Please design the cover for the clean-out hatches of a downdraft cutting table. One cover must fit all three hatches of a table, so we need 300 a year.

The hatch is an opening 540 wide and 340 high, with 20 mm corner radii, in a flat sheet panel. From the opening's centre:

- M6 threads are fixed in the panel at x 0 and ±285, 185 above and 185 below.
- The panel's face stays flat down to 203 below; there its edge bends away.
- To one side, a 6 mm leg plate stands proud of the face from x 310.

The cover goes on from outside. An extraction fan keeps the enclosure below room pressure, and little air should leak in. Hot slag may heap up behind the cover. The operator takes it off by hand, with one tool, to rake the slag out.

Suction draws the cover onto a flat panel and six screws hold it, so a flat plate is enough. It is 1.5 mm DC01, laser-cut and oiled, with no folds. Steel also stands the heat of slag behind it.

At 600 × 400 mm it laps the opening by 30 mm on every side, a long path for leaking air. Its edges stay 10 mm from the leg plate and 3 mm above the panel's bend. A lap of 40 mm would run onto the bend.

The six holes lie in the middle of the lap, 15 mm from the edge. They are 6.6 mm for M6, which takes up small errors between panel and cover. The plate is symmetrical, so it fits either way up and at any hatch.

The plate weighs 600 × 400 × 1.5 × 7.85 × 10⁻⁶ = 2.83 kg and its handle 0.14 kg. Together that is 3.0 kg, which one hand can carry while the other turns the screws. The plate alone would give that hand nothing to hold: it lies flat on the panel, its edge stands only 1.5 mm proud, and the slag behind may have made it hot. With the last screw out, it could drop. So a bow handle of 10 mm mild steel bar is welded level across the middle of its outer face, before the cover is oiled. For a gloved hand it has 120 mm between its legs and 50 mm of room behind its grip; it stands 60 mm out from the plate. The cover still fits either way up. The plate's corners are rounded to 10 mm.

The part in FreeCAD (millimetres):

```python
"""Hatch cover."""

import FreeCAD as App
import Part
from FreeCAD import Vector

SIDES = (-1, 1)
SKIN = 1.5  # sheet thickness
CLEAR = {3: 3.4, 4: 4.5, 5: 5.5, 6: 6.6, 8: 9, 10: 11}  # ISO 273 medium clearance holes
HATCH_W = 540
HATCH_H = 340
HATCH_LAP = 30
HATCH_SCREWS = [(k * (HATCH_W + HATCH_LAP) / 2, s * (HATCH_H + HATCH_LAP) / 2) for k in (-1, 0, 1) for s in SIDES]
HANDLE_D = 10  # round bar
HANDLE_GAP = 120  # between its legs
HANDLE_ROOM = 50  # behind its grip, for a gloved hand
HANDLE_BEND = 15  # radius of the bar's middle line

width = HATCH_W + 2 * HATCH_LAP
height = HATCH_H + 2 * HATCH_LAP
cover = Part.makeBox(width, height, SKIN, Vector(-width / 2, -height / 2, 0))
cover = cover.makeFillet(10, [e for e in cover.Edges if e.BoundBox.ZLength > SKIN / 2])

holes = [Part.makeCylinder(CLEAR[6] / 2, SKIN + 2, Vector(x, y, -1)) for x, y in HATCH_SCREWS]
cover = cover.cut(holes)

# Bow handle, welded on the outer face: its middle line runs up one leg, across and down the other
leg_x = (HANDLE_GAP + HANDLE_D) / 2
top = SKIN + HANDLE_ROOM + HANDLE_D / 2
inset = HANDLE_BEND * (1 - 0.5 ** 0.5)  # of a bend's middle from the sharp corner, in x and z
left, right = [[Vector(s * (leg_x - dx), 0, z) for dx, z in ((0, SKIN), (0, top - HANDLE_BEND), (inset, top - inset), (HANDLE_BEND, top))] for s in SIDES]
path = Part.Wire([
    Part.makeLine(left[0], left[1]),
    Part.Arc(left[1], left[2], left[3]).toShape(),
    Part.makeLine(left[3], right[3]),
    Part.Arc(right[3], right[2], right[1]).toShape(),
    Part.makeLine(right[1], right[0]),
])
section = Part.Wire([Part.makeCircle(HANDLE_D / 2, left[0])])
cover = cover.fuse(path.makePipeShell([section], True, False))

result = cover
Part.show(result)
```
